- Datum: midway between two trunnion pins. x runs along the pins, z along the pull rod.
- Job: holds two nested compression springs that help a robot's shoulder, and swings ±20° on the pins.
- Pins: 50 mm, in dry bushes 55 mm outside and 30 long. The supports' faces stand at x = ±185.
- Springs: up to 255 mm outside, bearing on a floor at z = 230. A 260 mm plate squeezes them from behind.
- Rod: runs out forward in a bush 44.5 mm outside and 38 long. Its eye comes back to z = 295.
- Rear: a cap closes it at z = −245, on a spigot 273.9 mm across.
- Load: 11 to 30 kN from the springs, at every robot cycle.
- Carton dust outside. 300 a year.

The springs push on the front floor and the pins hold the sides, so the housing is a can with a closed nose and two bosses. Ductile iron, sand-cast round one core, gives all of that in one piece; a welded can would need its bosses and nose joined and trued. The can lies in the mould with the parting through both axes, so the bosses draw freely.

The bore is 270 mm, which leaves the plate 5 mm all round. The 17 mm wall carries only 30,000 / (π × 287 × 17) = 2 MPa. What it needs is width at the rear face for eight M8 threads on a 287 mm circle.

The front floor is 22 mm thick. A nose runs on to z = 274 to hold the rod's bush, 21 mm short of the eye. The bosses end 0.5 mm inside the supports. Their bush seats stop short of the can's wall, so the spring room stays closed.

Only the ends and bosses are milled.

CAD program (CadQuery, mm):

```python
"""Balancer housing."""

import math
import cadquery as cq

STOCK = 4  # on the machined faces of castings
LEAD_IN = 0.8
POINT = 140  # of drills

TRUNNION_HALF = 185
TRUNNION_D = 50
CAN_R, CAN_BORE_R, CAN_REAR, CAN_FLOOR, CAN_FRONT, CAN_NOSE = 152, 135, -245, 230, 252, 274
SCREW_D, SCREW_PITCH, SCREW_DRILL_D, SCREW_DEPTH = 8, 1.25, 6.8, 16
SCREW_PCD, SCREW_COUNT = 287, 8
ROD_BUSH_D = 44.5
PIVOT_BUSH = (TRUNNION_D + 0.06, 55, 30)


def revolved(corners):
    """A round about Z; a corner with a third number is rounded to that radius."""
    corners = list(dict.fromkeys(corners))
    profile = cq.Sketch().polygon([c[:2] for c in corners + corners[:1]])
    for x, y, radius in (c for c in corners if len(c) > 2):
        profile = profile.vertices(cq.selectors.NearestToPointSelector((x, y, 0))).fillet(radius).reset()
    return cq.Workplane("XZ").placeSketch(profile).revolve(360, (0, 0, 0), (0, 1, 0))


def roof(z0, z1, half=400):
    """A block that gives level faces their draft from the parting at y = 0."""
    fall = half * math.tan(math.radians(1.1))
    return (
        cq.Workplane("YZ")
        .polyline([(0, z0), (half, z0 + fall), (half, z1 - fall), (0, z1), (-half, z1 - fall), (-half, z0 + fall)])
        .close()
        .extrude(half, both=True)
    )


def lying(corners):
    """A round that is cast on its side, with draft on both ends."""
    ends = [c[1] for c in corners]
    return revolved(corners).intersect(roof(min(ends) + 0.3, max(ends) - 0.3))


def seat(d, high, lead=0):
    """The cutter for a round face or bore with its floor at z = 0. One with a lead-in is a fit."""
    r = d / 2
    return revolved([(0, 0), (r, 0), (r, high - lead), (r + lead, high), (0, high)])


def on_side(shape, side):
    """Turn a shape from Z to a trunnion face, at +x or -x."""
    return shape.rotate((0, 0, 0), (0, 1, 0), side * 90).translate((side * (TRUNNION_HALF - 0.5), 0, 0))


# casting
rear, nose = CAN_REAR - STOCK - 1, CAN_NOSE + STOCK
body = lying([(0, rear), (CAN_R, rear), (CAN_R, CAN_FRONT - 46), (CAN_R + 4, CAN_FRONT - 40), (CAN_R + 4, CAN_FRONT, 10), (0, CAN_FRONT)])
body = body.union(lying([(0, CAN_FRONT - 6), (60, CAN_FRONT - 6), (47, CAN_FRONT + 7, 8), (44, nose), (0, nose)]))
boss = lying([(0, -60), (62, -60), (46, STOCK), (0, STOCK)])
for side in (1, -1):
    body = body.union(on_side(boss, side))

core = revolved([(0, CAN_REAR - 120), (CAN_BORE_R, CAN_REAR - 120), (CAN_BORE_R, CAN_FLOOR, 6), (18, CAN_FLOOR), (18, CAN_NOSE + 50),
                 (0, CAN_NOSE + 50)])
body = body.cut(core)

# rear face and its fit
body = body.cut(seat(2 * CAN_R + 20, STOCK + 2).translate((0, 0, CAN_REAR - STOCK - 2)))
body = body.cut(seat(2 * CAN_BORE_R + 4, 6, LEAD_IN).rotate((0, 0, 0), (1, 0, 0), 180).translate((0, 0, CAN_REAR + 6)))

# tapped holes in the rear face
r, drill_r = SCREW_D / 2, SCREW_DRILL_D / 2
drill_depth = SCREW_DEPTH + 2 * SCREW_PITCH
tip_depth = drill_depth + drill_r / math.tan(math.radians(POINT / 2))
tap = revolved([(0, 0), (r, 0), (r, SCREW_DEPTH), (drill_r, SCREW_DEPTH), (drill_r, drill_depth), (0, tip_depth)]).val()
body = body.cut(
    cq.Workplane("XY", origin=(0, 0, CAN_REAR))
    .polarArray(SCREW_PCD / 2, 22.5, 360, SCREW_COUNT)
    .eachpoint(lambda loc: tap.moved(loc), True)
)

# nose face and rod bush
body = body.cut(seat(110, STOCK + 2).translate((0, 0, CAN_NOSE)))
body = body.cut(seat(ROD_BUSH_D, CAN_NOSE - CAN_FLOOR + 2, LEAD_IN).translate((0, 0, CAN_FLOOR - 2)))

# trunnion faces and pivot bushes
bush_depth = PIVOT_BUSH[2] + 2
for side in (1, -1):
    body = body.cut(on_side(seat(110, STOCK + 2), side))
    body = body.cut(on_side(seat(PIVOT_BUSH[1], bush_depth, LEAD_IN).translate((0, 0, -bush_depth)), side))

result = body
```
